This body holds everything that guides the welding wire past its drive roller. Datum: roller axis, with x toward the wire, y along it, and heights from the body's insulated seat.

- Drive roller: 49 mm, heights 16–28. Its 38 mm hub passes through the body; keep at least 1.5 mm of air round both.
- Wire: x 25, height 22. Guides with 12 × 14 mm shanks enter at y −51 and 122.
- Seat: M6 screws in 9 mm bushes with 19.5 mm rims at (−30, ±37), (1, −39), (42, 30); 12 mm dowels, 12 mm proud, at (−34, 0), (28, −24).
- Pressure lever: M8 pivot at (46, −37), 1.5 kN. Its 16 mm pin head at (42, 0) reaches down to 9.5 and swings 2.5 mm inward.
- Spring stud: M8 along x, y 100, height 10.
- Straightener: M6 roller pins at (14, 38), (14, 90), seats at 16; a 26 × 6 mm slide at y 64, pushed by an M6 screw at height 21 and held down by an M5 shoulder screw at (53.5, 64), seat at 10. The slide's own roller pin, at (36, 64), reaches down to 5 and moves with it, 2 mm toward the wire and 0.5 mm back.

Fifty a year.

All these parts must keep their places relative to one wire line, so I make one body, milled from a block of 6061, with the threads and reamed holes made in jigs.

The base is 16 mm thick, which puts its top level with the roller pins' seats. Under the drive roller a recess 52 mm wide and 2 mm deep gives the air gap, and a 42 mm hole does the same round the hub. Two blocks, 18 × 14 mm, rise to height 36 and hold the guides' shanks; an M5 screw from above locks each.

The straightener's slide runs in a pocket 6 mm deep, so its roller stands level with the fixed ones. In the pocket's floor an M5 thread takes the shoulder screw, and an 11 mm hole clears the end of the moving pin. A 10 mm wall at its outer end takes the setting screw.

A 22 mm pocket, 8.5 mm deep, lets the lever's pin head swing. The pivot's M8 thread runs through the full 16 mm for its 1.5 kN. The dowel holes are blind from below, 12.5 mm deep, so the dowels never bottom.

The model, in FreeCAD:

```python
"""Feed body.

X and Y count from the drive roller's axis. The seat lies at z = 36: take 36 off any z to get the brief's height.
"""

import FreeCAD as App
import Part
from FreeCAD import Vector

LEAD_IN = 0.5
DRILL_POINT = 0.3  # height of a 118 degree point, in diameters
PITCH = {3: 0.5, 4: 0.7, 5: 0.8, 6: 1, 8: 1.25, 10: 1.5, 12: 1.75}
TAP_DRILL = {3: 2.5, 4: 3.3, 5: 4.2, 6: 5, 8: 6.8, 10: 8.5, 12: 10.2}
BEARING = {708: (8, 22, 7), 6002: (15, 32, 9), 6004: (20, 42, 12), 6200: (10, 30, 9), 6201: (12, 32, 10)}  # 708: angular contact
GEAR_TOP = 22
GEAR_COVER_T = 10
DECK = GEAR_TOP + GEAR_COVER_T
WIRE_D, WIRE_Z = 4, 58
FEED_ROLLER_D = 49
ROLLER_W = 12
WIRE_PROUD = 0.5
WIRE_X = FEED_ROLLER_D / 2 + WIRE_PROUD
INSULATOR_T = 4
FEED_BOTTOM, FEED_TOP = DECK + INSULATOR_T, WIRE_Z - ROLLER_W / 2
FEED_FRONT, FEED_REAR, FEED_SIDE_X, FEED_SHAFT_HOLE, ROLLER_RECESS = -51, 122, 35, 42, (52, 2)
FEED_SCREWS = [(-30, -37), (-30, 37), (1, -39), (42, 30)]
FEED_DOWELS, FEED_DOWEL_D, FEED_DOWEL_L, FEED_DOWEL_SEAT = [(-34, 0), (28, -24)], 12, 22, 6
FEED_BUSH_D, FEED_RIM_D, FEED_SINK = 9, 19.5, 4
GUIDE_ROLLER_ROOT = 18
GUIDE_OFFSET = (GUIDE_ROLLER_ROOT + WIRE_D) / 2
STRAIGHTENER_Y, STRAIGHTENER_PITCH = 64, 26
CARRIER_W = 26
CARRIER_T = 6
CARRIER_NOSE = 7
CARRIER_TAIL = 30.5
CARRIER_GUIDE = 17.5
CARRIER_GAP = 2.5
CARRIER_SHIFT = 0.75
PIN_RELIEF = 11
FEED_WALL_X, FEED_WALL_T, FEED_WALL_TOP = WIRE_X + GUIDE_OFFSET + CARRIER_TAIL + CARRIER_GAP, 10, 63
PIVOT = (46, -37)
PRESSURE_X = WIRE_X + WIRE_D / 2 + BEARING[6200][1] / 2
STUD_Y = 100
STUD_Z = 46
STUD_SEAT = 15.5
NOZZLE_SHANK_D = 12
NOZZLE_BLOCK = 14
NOZZLE_BLOCK_W = 18
NOZZLE_BLOCK_TOP = 72
X, Y, Z = Vector(1, 0, 0), Vector(0, 1, 0), Vector(0, 0, 1)


def upright(shape):
    """The edges that stand along Z."""
    return [e for e in shape.Edges if e.BoundBox.ZLength > 1]


def patch(u, v, bottom, top, radius):
    """A block between the given limits, with its upright edges rounded."""
    box = Part.makeBox(u[1] - u[0], v[1] - v[0], top - bottom, Vector(u[0], v[0], bottom))
    return box.makeFillet(radius, upright(box))


def bore(way, points, *sizes, lead=0, point=False):
    """Holes of (diameter, depth) steps below a face that looks along way."""
    tools = []
    for place in points:
        place = Vector(*place)
        top = lead
        if lead:
            r = sizes[0][0] / 2
            tools.append(Part.makeCone(r + lead, r, lead, place, way * -1))
        for d, depth in sizes:
            tools.append(Part.makeCylinder(d / 2, depth - top, place - way * top, way * -1))
            top = depth
        if point:
            tools.append(Part.makeCone(d / 2, 0, DRILL_POINT * d, place - way * top, way * -1))
    return tools


def tapped(way, points, size, depth, through=False):
    if through:
        return bore(way, points, (size, depth))
    return bore(way, points, (size, depth), (TAP_DRILL[size], depth + 3 * PITCH[size]), point=True)


def feed_plate(thick):
    wall_end, half = FEED_WALL_X + FEED_WALL_T, CARRIER_W / 2 + 5
    side = PIVOT[0] + 12
    points = [(-44, FEED_FRONT), (side, FEED_FRONT), (side, STRAIGHTENER_Y - half), (wall_end, STRAIGHTENER_Y - half), (wall_end, STRAIGHTENER_Y + half),
              (FEED_SIDE_X, STRAIGHTENER_Y + half), (FEED_SIDE_X, FEED_REAR), (2, FEED_REAR), (2, 51), (-44, 51)]
    outline = Part.makePolygon([Vector(x, y, FEED_BOTTOM) for x, y in points + points[:1]])
    plate = Part.Face(outline).extrude(Vector(0, 0, thick))
    beside_nozzle = Vector(FEED_SIDE_X, FEED_REAR, FEED_BOTTOM + thick / 2)
    others = [e for e in upright(plate) if e.CenterOfMass.distanceToPoint(beside_nozzle) > 0.01]
    plate = plate.makeFillet(3.5, others)
    return plate.makeFillet(1, [e for e in upright(plate) if e.CenterOfMass.distanceToPoint(beside_nozzle) < 0.01])


STRAIGHTENER_PINS = [(WIRE_X - GUIDE_OFFSET, STRAIGHTENER_Y + side * STRAIGHTENER_PITCH) for side in (-1, 1)]
FEED_NOZZLES_Y = (FEED_FRONT + NOZZLE_BLOCK / 2, FEED_REAR - NOZZLE_BLOCK / 2)
FEED_CARRIER_X = WIRE_X + GUIDE_OFFSET

thick, half = FEED_TOP - FEED_BOTTOM, CARRIER_W / 2
part = feed_plate(thick)
blocks = [patch((WIRE_X - NOZZLE_BLOCK_W / 2, WIRE_X + NOZZLE_BLOCK_W / 2), (y - NOZZLE_BLOCK / 2, y + NOZZLE_BLOCK / 2),
                FEED_TOP, NOZZLE_BLOCK_TOP, 1) for y in FEED_NOZZLES_Y]
wall = patch((FEED_WALL_X, FEED_WALL_X + FEED_WALL_T), (STRAIGHTENER_Y - half, STRAIGHTENER_Y + half), FEED_TOP, FEED_WALL_TOP, 1)
part = part.fuse(blocks + [wall]).removeSplitter()

pocket = patch((FEED_CARRIER_X - CARRIER_NOSE - CARRIER_GAP, FEED_WALL_X), (STRAIGHTENER_Y - half - 0.1, STRAIGHTENER_Y + half + 0.1),
               FEED_TOP - CARRIER_T, FEED_TOP, 3.5)
part = part.cut(pocket).removeSplitter()

holes = [
    bore(Z, [(0, 0, FEED_TOP)], ROLLER_RECESS, (FEED_SHAFT_HOLE, thick)),
    bore(Z, [(PRESSURE_X - 1, 0, FEED_TOP)], (22, 8.5)),
    bore(Z, [(x, y, FEED_TOP) for x, y in FEED_SCREWS], (FEED_RIM_D + 0.5, FEED_SINK), (FEED_BUSH_D, thick)),
    bore(Z * -1, [(x, y, FEED_BOTTOM) for x, y in FEED_DOWELS],
         (FEED_DOWEL_D, FEED_DOWEL_L - FEED_DOWEL_SEAT - INSULATOR_T + 0.5), lead=LEAD_IN),
    tapped(Z, [(x, y, FEED_TOP) for x, y in STRAIGHTENER_PINS], 6, thick, through=True),
    tapped(Z, [(*PIVOT, FEED_TOP)], 8, thick, through=True),
    tapped(Z, [(FEED_CARRIER_X + CARRIER_GUIDE, STRAIGHTENER_Y, FEED_TOP - CARRIER_T)], 5, thick - CARRIER_T, through=True),
    bore(Z, [(FEED_CARRIER_X - CARRIER_SHIFT, STRAIGHTENER_Y, FEED_TOP - CARRIER_T)], (PIN_RELIEF, thick - CARRIER_T)),
    tapped(Z, [(WIRE_X, y, NOZZLE_BLOCK_TOP) for y in FEED_NOZZLES_Y], 5, NOZZLE_BLOCK_TOP - WIRE_Z, through=True),
]
for way, y in ((Y * -1, FEED_FRONT), (Y, FEED_REAR)):
    holes.append(bore(way, [(WIRE_X, y, WIRE_Z)], (NOZZLE_SHANK_D, NOZZLE_BLOCK), lead=LEAD_IN))
holes.append(tapped(X, [(FEED_WALL_X + FEED_WALL_T, STRAIGHTENER_Y, WIRE_Z - 1)], 6, FEED_WALL_T, through=True))
holes.append(tapped(X, [(FEED_SIDE_X, STUD_Y, STUD_Z)], 8, STUD_SEAT))
for tools in holes:
    part = part.cut(tools).removeSplitter()

result = part
Part.show(result)
```
